Carry 2000 A from the fixed contact of a 690 V air circuit breaker to the switchboard bar behind it; all distances are in mm from the rear end. An 80 mm bar is bolted on through four 13.5 holes, 20 and 60 in and 40 across; a 25.4 square strip lands on top with two M10, 44 apart at 114.3; an insulating brace surrounds it from 86 to 102, and the housing's wall, with a window 80.3×25.6, stands from 127 to 139 and must stop it from being pulled out. Two silver tips 32.2×18 are brazed on at 155, 48.6 between centres, and a 40×12.7 block behind them is clamped on top by two M5, 22 apart at 150; a 330 kA fault pushes the bar upward with 84 N/mm, and 8,000 are needed a year.

The pad is one piece of copper bar from contact to terminal, since any joint between them would add heat. It is 80 × 25.4 mm, which passes the window and matches the 80 mm bar, and is silvered for the bolted joints.

Inside the wall it widens to 92 mm, so two ears bear on the housing and a pull on the bar can't draw it out. Just behind the ears the sides are milled in to 70 mm. The cutter's 5.2 mm corner radii then lie within the window and the ears sit flat. This neck still carries 2000 / (70 × 25.4) = 1.1 A/mm².

In a fault the end beyond the brace bends as a cantilever: 84 × 86² / 2 over 80 × 25.4² / 6 gives 36 MPa, low for copper bar. The M10 threads go right through. The M5 holes are blind, 10 mm deep. The front is left flat and full height for brazing the tips.

CAD program (CadQuery, mm):

```python
"""Upper pad. y runs toward the rear end, which lies at y = 261, so the brief's distances are 261 - y; z = 0 is the middle of the thickness."""

import cadquery as cq

SIDES = (-1, 1)
REAR_Y = 134
REAR_WALL_Y = 122
PAD_W = 80
PAD_T = 25.4
PAD_HEAD_W = 92
PAD_END_Y = 261
BAR_HOLE, BAR_HOLES = 13.5, [(s * 20, PAD_END_Y - back) for s in SIDES for back in (20, 60)]  # bar end 80, DIN 43673
STRIP_Y = REAR_Y + PAD_T / 2
STRIP_SCREWS_X = (-22, 22)
CONTACT_Y = 103
FIXED_TIP_T = 3
RUNNER_SCREWS = [(-11, 111), (11, 111)]


def pad(nose_y, wall_y):
    """Its ears bear on the inside of the rear wall."""
    half, ear = PAD_W / 2, PAD_HEAD_W / 2
    # x, y, corner radius
    right = [
        (ear, nose_y, 2),
        (ear, wall_y, 0.5),
        (half - 5, wall_y, 5.2),
        (half - 5, wall_y + 10, 5.2),
        (half, wall_y + 15, 0),
        (half, PAD_END_Y, 3),
    ]
    corners = right + [(-x, y, r) for x, y, r in reversed(right)]
    body = (
        cq.Workplane("XY")
        .workplane(offset=-PAD_T / 2)
        .polyline([(x, y) for x, y, _ in corners])
        .close()
        .extrude(PAD_T)
    )
    for x, y, r in corners:
        if r:
            body = body.edges(cq.selectors.NearestToPointSelector((x, y, 0))).fillet(r)
    return (
        body.faces(">Z")
        .workplane(origin=(0, 0, 0))
        .pushPoints(BAR_HOLES)
        .hole(BAR_HOLE)
        .pushPoints([(x, STRIP_Y) for x in STRIP_SCREWS_X])
        .hole(10)
    )


result = (
    pad(CONTACT_Y + FIXED_TIP_T, REAR_WALL_Y)
    .faces(">Z")
    .workplane(origin=(0, 0, 0))
    .pushPoints(RUNNER_SCREWS)
    .hole(5, 10)
)
```
